This is the front cover of the left shin on a humanoid robot. Measure from the knee axis: x to the robot's left, y back, z up.

The shin bone's front face lies at y −28. At x 0, z −215 and −275 it has 3.4 mm holes; screws come through from behind, with 10 mm of bone under their heads. The rear cover meets yours at y 4 and has 3.4 mm holes with 3 mm floors at x −40 and 41, z −47, and x ±34, z −270. Its edge spans x ±56 at z −105 and ±32 at z −352.

Two drives, 46 mm across and centred near y 20, stand inside and reach x ±50 between z −76 and −181. A knee cap 41 mm wide hangs to z −38; its lower end reaches forward to y −37. Expect knocks, but no limb load. No screw may show in front. Build 20 a year.

No screw may show in front, so every screw enters this cover from the rear and cuts its own thread in the plastic. Laser-sintered PA12 takes tapping screws well and needs no mould for 20 pieces.

Two feet, 18 × 10 mm, stand on the bone's front face. Their 2.3 mm pilots are 11 mm deep, so a 2.9 × 19 screw gets 9 mm of thread after 10 mm of bone. Four 9 mm bosses at the parting line have 8 mm pilots for the rear cover's screws.

The 2.5 mm wall stands well clear of the drives, which are widest behind the parting line. At the top the front bulges to y −48, so the knee cap's lower end fits behind it. Three pairs of panels stand 1.2 mm proud down the middle, and one level groove closes the pattern at the ankle.

CAD program (FreeCAD, mm):

```python
"""Left shin front."""

import math

import FreeCAD as App
import Part
from FreeCAD import Vector

Y = Vector(0, 1, 0)
WALL = 2.5
SEAM_WIDTH, SEAM_DEPTH = 1.2, 0.8
PANEL_RISE = 1.2
SPLIT = 4  # half shells part this far behind the limb's axis
POST = 9  # screw bosses
PILOT = 2.3  # tapping screws in PA12
SHIN_ROWS = [(-352, -32, 32, -31, 42, 3.1), (-300, -38, 38, -38, 45, 2.6), (-245, -46, 46, -46, 50, 2.4), (-189, -53, 53, -52, 58, 2.35), (-143, -56, 57, -55, 61, 2.35),
             (-105, -56, 56, -55, 60, 2.45), (-68, -53, 53, -52, 55, 2.45), (-34, -45, 47, -48, 44, 2.3)]
SHIN_PANELS = [(-50, -254), (-261, -281), (-287, -334)]
SHIN_BOSSES = [(-40, -47), (41, -47), (-34, -270), (34, -270)]
SHIN_POSTS = (-215, -275)


def block(x0, x1, y0, y1, z0, z1):
    return Part.makeBox(x1 - x0, y1 - y0, z1 - z0, Vector(x0, y0, z0))


def rod(a, b, d):
    return Part.makeCylinder(d / 2, (b - a).Length, a, b - a)


def outline(spots, radii):
    """A face through corners, rounded where they have a radius."""
    arcs = []
    for k, (p, radius) in enumerate(zip(spots, radii)):
        if not radius:
            arcs.append([p])
            continue
        a, b = (spots[k - 1] - p).normalize(), (spots[(k + 1) % len(spots)] - p).normalize()
        half = a.getAngle(b) / 2
        reach = radius / math.tan(half)
        arcs.append([p + a * reach, p + (a + b).normalize() * (radius / math.sin(half) - radius), p + b * reach])
    edges = []
    for arc, following in zip(arcs, arcs[1:] + arcs[:1]):
        if len(arc) == 3:
            edges.append(Part.Arc(*arc).toShape())
        if (following[0] - arc[-1]).Length > 1e-6:
            edges.append(Part.LineSegment(arc[-1], following[0]).toShape())
    return Part.Face(Part.Wire(edges))


def prism(axis, corners, start, end):
    """An outline extruded along an axis; its corners are (y, z) or (x, z), with a radius if rounded."""
    if axis == "x":
        spots, along = [Vector(start, c[0], c[1]) for c in corners], Vector(end - start, 0, 0)
    else:
        spots, along = [Vector(c[0], start, c[1]) for c in corners], Vector(0, end - start, 0)
    return outline(spots, [c[2] if len(c) > 2 else 0 for c in corners]).extrude(along)


def oblong(u0, u1, v0, v1, radius):
    return [(u0, v0, radius), (u1, v0, radius), (u1, v1, radius), (u0, v1, radius)]


def level_seams(*heights):
    return [block(-160, 160, -160, 160, z - SEAM_WIDTH / 2, z + SEAM_WIDTH / 2) for z in heights]


def polar(radius, angle):
    return radius * math.cos(math.radians(angle)), radius * math.sin(math.radians(angle))


def pilots(mouths, along, depth=9):
    return [rod(p, p + along * depth, PILOT) for p in mouths]


def spline(spots, first, last):
    """A cubic spline through spots at unit steps of its parameter, with the given derivatives at its ends."""
    second, second_last = spots[0] + first * (1 / 3), spots[-1] - last * (1 / 3)
    inner = [p * 6 for p in spots[1:-1]]
    inner[0] = inner[0] - second * 1.5
    inner[-1] = inner[-1] - second_last * 1.5
    pivots = [3.5] + [4.0] * (len(inner) - 2) + [3.5]
    for k in range(1, len(inner)):
        inner[k] = inner[k] - inner[k - 1] * (1 / pivots[k - 1])
        pivots[k] -= 1 / pivots[k - 1]
    inner[-1] = inner[-1] * (1 / pivots[-1])
    for k in range(len(inner) - 2, -1, -1):
        inner[k] = (inner[k] - inner[k + 1]) * (1 / pivots[k])
    curve = Part.BSplineCurve()
    curve.buildFromPolesMultsKnots([spots[0], second, *inner, second_last, spots[-1]], [4] + [1] * len(inner) + [4],
                                   [float(k) for k in range(len(spots))], False, 3)
    return curve.toShape()


def section(z, x0, x1, y0, y1, n):
    """A skin's outline at one height."""
    x, y, edges = (x0 + x1) / 2, (y0 + y1) / 2, []
    for half, depth in (((x1 - x0) / 2, y1 - y), ((x0 - x1) / 2, y0 - y)):
        spots = []
        for k in range(13):
            c, s = polar(1, 15 * k)
            r = (abs(c) ** n + abs(s) ** n) ** (1 / n)
            spots.append(Vector(x + half * c / r, y + depth * s / r, z))
        edges.append(spline(spots, Y * (depth * math.pi / 12), Y * (-depth * math.pi / 12)))
    return Part.Wire(edges)


def evened(rows, count):
    """Rows at even steps on curves that pass through the given ones without overshoot."""
    steps = [math.hypot(b[0] - a[0], max(abs(v - u) for u, v in zip(a[1:5], b[1:5]))) for a, b in zip(rows, rows[1:])]
    rates = [[(v - u) / h for u, v in zip(a, b)] for a, b, h in zip(rows, rows[1:], steps)]
    slopes = [rates[0], *([2 * p * q / (p + q) if p * q > 0 else 0 for p, q in zip(a, b)] for a, b in zip(rates, rates[1:])), rates[-1]]
    even = []
    for i in range(count):
        s, k = i * sum(steps) / (count - 1), 0
        while k < len(steps) - 1 and s > steps[k]:
            s, k = s - steps[k], k + 1
        t, h = s / steps[k], steps[k]
        even.append([(1 + 2 * t) * (1 - t) ** 2 * a + t * (1 - t) ** 2 * h * p + t * t * (3 - 2 * t) * b + t * t * (t - 1) * h * q for a, b, p, q in zip(rows[k], rows[k + 1], slopes[k], slopes[k + 1])])
    return even


def skin(rows, inset=0.0):
    """A loft through rows, inset under their surface. Inset by WALL or more, it runs past its ends."""
    rows, sections = evened(rows, 2 * len(rows)), []
    for k, row in enumerate(rows):
        below, above = rows[max(k - 1, 0)], rows[min(k + 1, len(rows) - 1)]
        flare = [(above[i] - below[i]) / (above[0] - below[0]) * (-1) ** i for i in range(1, 5)]
        rise = inset * math.sin(math.atan(sum(flare) / 4))
        if k in (0, len(rows) - 1):
            rise = (1 if k else -1) * (inset >= WALL)
        sides = [row[i] + (-1) ** i * (s * rise - inset * math.hypot(1, s)) for i, s in enumerate(flare, 1)]
        sections.append(section(row[0] + rise, *sides, row[5]))
    return Part.makeLoft(sections, True, False, False, 8)


def seamed(rows, seams):
    """A solid skin with grooves where the seams cross it."""
    return skin(rows).cut(seams).fuse(skin(rows, SEAM_DEPTH))


def within(rows, inset, *solids):
    """What lies of bosses or panels inside a skin."""
    body = skin(rows, inset)
    return [piece for solid in solids for piece in solid.common(body).Solids]


def front_half(shell, rows, bosses):
    """The front half of a shell, with bosses for tapping screws that go in from behind."""
    shell = shell.fuse(within(rows, WALL / 2, *[rod(Vector(x, -90, z), Vector(x, 90, z), POST) for x, z in bosses]))
    shell = shell.common(block(-200, 200, -200, SPLIT, -400, 200))
    return shell.cut(pilots([Vector(x, SPLIT, z) for x, z in bosses], -Y, depth=8))


def shin_shell():
    shell = seamed(SHIN_ROWS, level_seams(-347))
    halves = [[(s * 0.5, top), (s * 9.5, top, 7), (s * 9.5, foot, 7), (s * 0.5, foot)] for top, foot in SHIN_PANELS for s in (-1, 1)]
    shell = shell.fuse(within(SHIN_ROWS, -PANEL_RISE, *[prism("y", half, -90, -10) for half in halves]))
    shell = shell.cut(skin(SHIN_ROWS, WALL))
    return shell.cut(prism("x", [(8, -30), (30, -44, 30), (52, -72), (80, -72), (80, -30)], -80, 80))  # hollow of the knee


def make_left_shin_front():
    shell = front_half(shin_shell(), SHIN_ROWS, SHIN_BOSSES)
    shell = shell.fuse(within(SHIN_ROWS, WALL / 2, *[prism("y", oblong(-9, 9, z - 5, z + 5, 4), -90, -28) for z in SHIN_POSTS]))
    return shell.cut(pilots([Vector(0, -28, z) for z in SHIN_POSTS], -Y, depth=11))


result = make_left_shin_front()
Part.show(result)
```
